The rim of a robot's connector box: the box is welded to its back, and a removable panel closes its front.

- Box: 3 mm sheet steel, 270 × 268 mm outside.
- Panel: 270 × 268 × 4 mm, with twelve 6.6 mm holes round a rectangle of 250 × 248 mm, three equal spaces to a side. It is held by M6 × 12 screws.
- Seal: a foam ring 3 mm thick, 236 × 234 mm outside and 8 mm wide. It must be squeezed by a third.
- Panel and rim must touch metal to metal, as a screen. Earth has a lead of its own.
- The opening must pass a fitter's hand and the back of a 108 × 33 mm connector.
- IP65 against hosing.
- The panel comes off for repairs, so the threads must last.
- 500 a year.

Sheet of 3 mm is too thin for threads that are used again and again, so the rim is a separate ring of 6 mm plate. The M6 screws pass the 4 mm panel and grip the full 6 mm. S235 welds to the box without fuss.

The window of 220 × 218 mm leaves a ring 25 mm wide. Inside the screws, a rebate 2 mm deep takes the 3 mm foam. When the panel meets the metal outside the rebate, the foam is squeezed by exactly a third, however hard the screws are tightened. That same contact closes the screen, so it is masked when the box is powder coated. So is the rebate, where a coat would squeeze the foam further. But the contact lies outside the seal, where hosing would rust bare S235 and spoil the contact. The welded box is therefore zinc-plated, 8 µm thick and with the threads plugged, before it is coated. Zinc conducts, so the masked face still closes the screen. The panel's designer is asked for the same 8 µm under the panel's coat, and to mask the outer 25 mm of its back, the rim's full width. With only 17 mm masked, the coat would sit on the rim at the rebate's rounded corners and hold the panel off.

The threads run right through into the box, outside the seal. They therefore rely on threadlocker to keep water out. Taking the panel off breaks that seal, so threads and screws must be cleaned and given fresh threadlocker each time it goes back on.

Outline and window are cut by laser; the twelve threads and the rebate are machined before welding.

The model, in build123d:

```python
"""Box frame."""

import math
from types import SimpleNamespace as Sizes
from build123d import *

ADD = Mode.ADD
CUT = Mode.SUBTRACT
BOX = Sizes(depth=195, w=270, z=(42, 310), t=3, frame=6, gasket=3, rebate=(236, 234, 10), screws=(250, 248), feet=(202, 80))
FOAM = Sizes(t=3, rebate=2)


def up(z, x=0, y=0):
    return Plane((x, y, z), (1, 0, 0), (0, 0, 1))


def grid(a, b, centre=(0, 0)):
    return [(centre[0] + i * a / 2, centre[1] + j * b / 2) for i, j in ((-1, -1), (1, -1), (1, 1), (-1, 1))]


def border(a, b, spans):
    """Points round an oblong, with so many equal spans to a side."""
    corners = grid(a, b)
    return [(x0 + (x1 - x0) * k / spans, y0 + (y1 - y0) * k / spans) for (x0, y0), (x1, y1) in zip(corners, corners[1:] + corners[:1]) for k in range(spans)]


def oblong(a, b, r=0, centre=(0, 0)):
    return [(*p, r) for p in grid(a, b, centre)]


def outline(plane, corners):
    """A face inside the corners (x, y) or (x, y, radius), looking along the plane's normal."""
    points, path = [Vector(*c[:2]) for c in corners], []
    for k, corner in enumerate(corners):
        p, r = points[k], corner[2] if len(corner) > 2 else 0
        a, b = (points[k - 1] - p).normalized(), (points[(k + 1) % len(points)] - p).normalized()
        half = math.radians(a.get_angle(b)) / 2
        path.append([p + a * (r / math.tan(half)), p + (a + b).normalized() * (r / math.sin(half) - r), p + b * (r / math.tan(half))] if r else [p])
    edges = []
    for here, there in zip(path, path[1:] + path[:1]):
        if len(here) == 3:
            edges.append(Edge.make_three_point_arc(*here))
        if (here[-1] - there[0]).length > 1e-6:
            edges.append(Edge.make_line(here[-1], there[0]))
    face = Face(Wire(edges))
    return plane * (face if face.normal_at().Z > 0 else -face)


def pad(plane, corners, height, mode=ADD, draft=0):
    """Extrudes an outline; a negative height goes behind the plane."""
    if height < 0:
        plane, corners = Plane(plane.origin, plane.x_dir, -plane.z_dir), [(c[0], -c[1], *c[2:]) for c in corners]
    if sum(a[0] * b[1] - a[1] * b[0] for a, b in zip(corners, corners[1:] + corners[:1])) < 0:
        corners = corners[::-1]
    return extrude(outline(plane, corners), abs(height), taper=draft, mode=mode)


def band(bore, d, z0, z1):
    """The profile of a plain ring or disc."""
    return [(bore / 2, z0), (d / 2, z0), (d / 2, z1), (bore / 2, z1)]


PITCH = {3: 0.5, 4: 0.7, 5: 0.8, 6: 1, 8: 1.25, 10: 1.5, 12: 1.75, 16: 2, 20: 2.5, 24: 3}
POINT = math.tan(math.radians(31)) / 2  # length of a 118 degree drill's point, in diameters


def tapped(plane, points, m, thread, pitch=None, over=0):
    pitch = pitch or PITCH[m]
    return Sizes(kind="holes", plane=plane, points=points, d=round(m - pitch, 2), depth=thread + 2 * pitch, sink=None, ream=False,
                 over=over, tap=m, pitch=pitch, thread=thread)


def cutter(cut):
    """The half section of what a feature takes away."""
    r, top = cut.d / 2, cut.over + 0.5 if cut.over else 0
    if cut.kind == "facing":
        return band(0, cut.d, 0, 30)
    if cut.kind != "holes":
        return [(0, -cut.depth), (r, -cut.depth), *([(r, -cut.lead), (r + cut.lead, 0)] if cut.lead else [(r, top)]), (0, top)]
    wide, deep = cut.sink or ((cut.tap, cut.thread) if cut.tap else (cut.d, 0))
    step = [(r, -deep), (wide / 2, -deep)] if deep else []
    return [(0, -cut.depth - POINT * cut.d), (r, -cut.depth), *step, (wide / 2, top), (0, top)]


def machine(cuts):
    """Cuts a list of features into the piece that is being built."""
    tools = [(cut, Solid.extrude(outline(Plane.XY, oblong(*cut.d, 10)), (0, 0, 30)) if isinstance(cut.d, tuple)
              else Solid.revolve(outline(Plane.XZ, cutter(cut)), 360, Axis.Z)) for cut in cuts]
    add([cut.plane * Pos(*point) * tool for cut, tool in tools for point in getattr(cut, "points", CENTRE)], mode=CUT)


CENTRE = [(0, 0)]


def flat(corners, t, rounds=(), windows=(), cuts=()):
    """A cut blank: its outline (or diameter), round holes (diameter, places), windows, and what is drilled afterwards."""
    return Sizes(corners=corners, t=t, rounds=rounds, windows=windows, cuts=cuts)


def blank_face(blank):
    with BuildSketch(mode=Mode.PRIVATE) as s:
        add(outline(Plane.XY, blank.corners)) if isinstance(blank.corners, list) else Circle(blank.corners / 2)
        for d, places in blank.rounds:
            with Locations(*places):
                Circle(d / 2, mode=CUT)
        for window in blank.windows:
            add(outline(Plane.XY, window), mode=CUT)
    return s.sketch.face()


def plate(blank):
    with BuildPart() as p:
        extrude(blank_face(blank), blank.t)
        if blank.cuts:
            machine(blank.cuts)
    return p.part


BOX_H = BOX.z[1] - BOX.z[0]
PANEL_SCREWS = border(*BOX.screws, 3)
# Once welded, the box is zinc-plated 0.008 thick with these threads plugged, then powder coated with the panel's contact face and the rebate masked.
# The screws get threadlocker, which keeps water out of the box
BOX_FRAME = flat(oblong(BOX.w, BOX_H, 3), BOX.frame, windows=[oblong(BOX.w - 50, BOX_H - 50, 8)], cuts=[tapped(up(BOX.frame), PANEL_SCREWS, 6, BOX.frame + 2)])

with BuildPart() as p:
    add(plate(BOX_FRAME))
    pad(up(BOX.frame), oblong(*BOX.rebate), -FOAM.rebate, CUT)

result = p.part
```
